Between the two main shoulder drives of a humanoid robot, a bracket carries the whole arm and 12.5 kg in the hand; either drive can load it with 120 N m. From the shoulder's centre (x outward, y to the back), the first drive's output face lies at x = −52, with six M4 threads and two 4 mm dowels on a 42 mm circle, and the second drive, 76 mm in diameter and lying along y, ends at y = 42, with four M4 threads and two dowels on a 46 mm circle. Both have 15 mm pilots 1.5 mm high, a 15 mm support pin enters 4 mm deep from behind at y = 50, and a flat cable 8 mm wide and 2.5 mm thick must get, with two 2.5 mm oil hoses, from the first drive's centre round to the back. The dowels are mirrored on the right arm; the need is 40 a year.

Two drive faces at right angles call for an angle bracket, and I mill it from one block of 6061 so that no joint sits in the corner.

The wall on the first drive is 12 mm thick, which leaves room for counterbored screw heads. Its inner face at x = −40 clears the second drive by 2 mm. The rear wall is 8 mm: pilot and support pin share its 15 mm bore and need 5.5 mm of it.

The corner is 56 mm tall. With the arm held forward at 120 N m, the 8 mm wall twists with 120,000 / (0.303 × 56 × 8²) = 110 MPa, against about 160 MPa shear yield. That sum leaves out the inner corner, just where the wall is most loaded: left sharp, it could crack there under repeated lifts. A 1.5 mm radius holds the stress in it to about 1.3 times the sum, or 143 MPa; the second drive's edge still clears that radius by 0.5 mm. That is below yield, but each full lift swings the corner by 143 / 2 = 72 MPa either way, and 6061 endures only about 56 MPa in shear for good. The radius delays a crack and doesn't rule it out, so once a year the second drive must come out and the corner be checked with dye penetrant; a cracked bracket is replaced.

A groove 10 mm wide and 7 mm deep leads the cable and the hoses from the centre to the rear edge; with the hoses laid on the cable they take 8 × 5 mm. The bracket is symmetric about its middle plane and has dowel holes for both hands, so one piece serves left and right.

The model, in FreeCAD:

```python
"""Shoulder bracket."""

import math
import FreeCAD as App
import Part
from FreeCAD import Vector

CLEARANCE = 4.5  # ISO 273 medium
HEAD = 7  # ISO 4762
SUNK_HEAD = 2.24
DOWEL_PLAY = 0.05
PILOT = 15
LEAD_IN = 0.4
SCREW = 4
OUT_CIRCLE = 42
BACK_CIRCLE = 46
SHOULDER_BASE = (-52, -40)
SHOULDER_FLOOR = (42, 50)
CORNER_R = 1.5  # of the inner corner; the second drive's edge is 2 from the wall
X = Vector(1, 0, 0)
Y = Vector(0, 1, 0)
Z = Vector(0, 0, 1)


def polar(r, degrees):
    return r * math.cos(math.radians(degrees)), r * math.sin(math.radians(degrees))


def ring(d, count, start=0):
    return [polar(d / 2, start + 360 * k / count) for k in range(count)]


def piloted(spot, axis, thick):
    """The pilot bore that is also the cable's way, with the chamfer at its mouth."""
    return [
        Part.makeCylinder(PILOT / 2, thick, spot, axis),
        Part.makeCone(PILOT / 2 + LEAD_IN, PILOT / 2, LEAD_IN, spot, axis),
    ]


x0, x1 = SHOULDER_BASE
y0, y1 = SHOULDER_FLOOR
base_thick = x1 - x0
floor_thick = y1 - y0

# The base: a half disc that runs on to the floor
arc = Part.Arc(Vector(x0, 0, 28), Vector(x0, -28, 0), Vector(x0, 0, -28)).toShape()
sides = Part.makePolygon([Vector(x0, 0, -28), Vector(x0, y1, -28), Vector(x0, y1, 28), Vector(x0, 0, 28)])
base = Part.Face(Part.Wire([arc, sides])).extrude(X * base_thick)

# The floor: a disc with tangents to the corners of the base
angle = math.atan2(28, x1) - math.acos(36 / math.hypot(x1, 28))
u, v = 36 * math.cos(angle), 36 * math.sin(angle)
arc = Part.Arc(Vector(u, y0, -v), Vector(36, y0, 0), Vector(u, y0, v)).toShape()
sides = Part.makePolygon([Vector(u, y0, v), Vector(x1, y0, 28), Vector(x1, y0, -28), Vector(u, y0, -v)])
floor = Part.Face(Part.Wire([arc, sides])).extrude(Y * floor_thick)

# rounds the inner corner
r = CORNER_R
corner = Part.makeBox(2 * r, 2 * r, 56, Vector(x1 - r, y0 - r, -28))
corner = corner.cut(Part.makeCylinder(r, 56, Vector(x1 + r, y0 - r, -28), Z))

bracket = base.multiFuse([floor, corner]).removeSplitter()

# The base's screws, with cap heads in counterbores, and its dowels
grip = 7
cuts = piloted(Vector(x0, 0, 0), X, base_thick)
for z, y in ring(OUT_CIRCLE, 6):
    cuts.append(Part.makeCylinder(CLEARANCE / 2, base_thick, Vector(x0, y, z), X))
    cuts.append(Part.makeCylinder((HEAD + 0.5) / 2, base_thick, Vector(x0 + grip, y, z), X))
for angle in (30, 210, 150, 330):
    z, y = polar(OUT_CIRCLE / 2, angle)
    cuts.append(Part.makeCylinder((SCREW + DOWEL_PLAY) / 2, base_thick, Vector(x0, y, z), X))

# The floor's countersunk screws and its dowels
top = (SUNK_HEAD * SCREW + 0.1) / 2
sink = top - CLEARANCE / 2
cuts += piloted(Vector(0, y0, 0), Y, floor_thick)
for x, z in ring(BACK_CIRCLE, 4, 45):
    cuts.append(Part.makeCylinder(CLEARANCE / 2, floor_thick, Vector(x, y0, z), Y))
    cuts.append(Part.makeCone(CLEARANCE / 2, top, sink, Vector(x, y1 + 0.05 - sink, z), Y))
for angle in (90, 270):
    x, z = polar(BACK_CIRCLE / 2, angle)
    cuts.append(Part.makeCylinder((SCREW + DOWEL_PLAY) / 2, floor_thick, Vector(x, y0, z), Y))

cuts.append(Part.makeBox(7, 60, 10, Vector(x0, 0, -5)))  # the cables' groove

for tool in cuts:
    bracket = bracket.cut(tool)

result = bracket.removeSplitter()
Part.show(result)
```
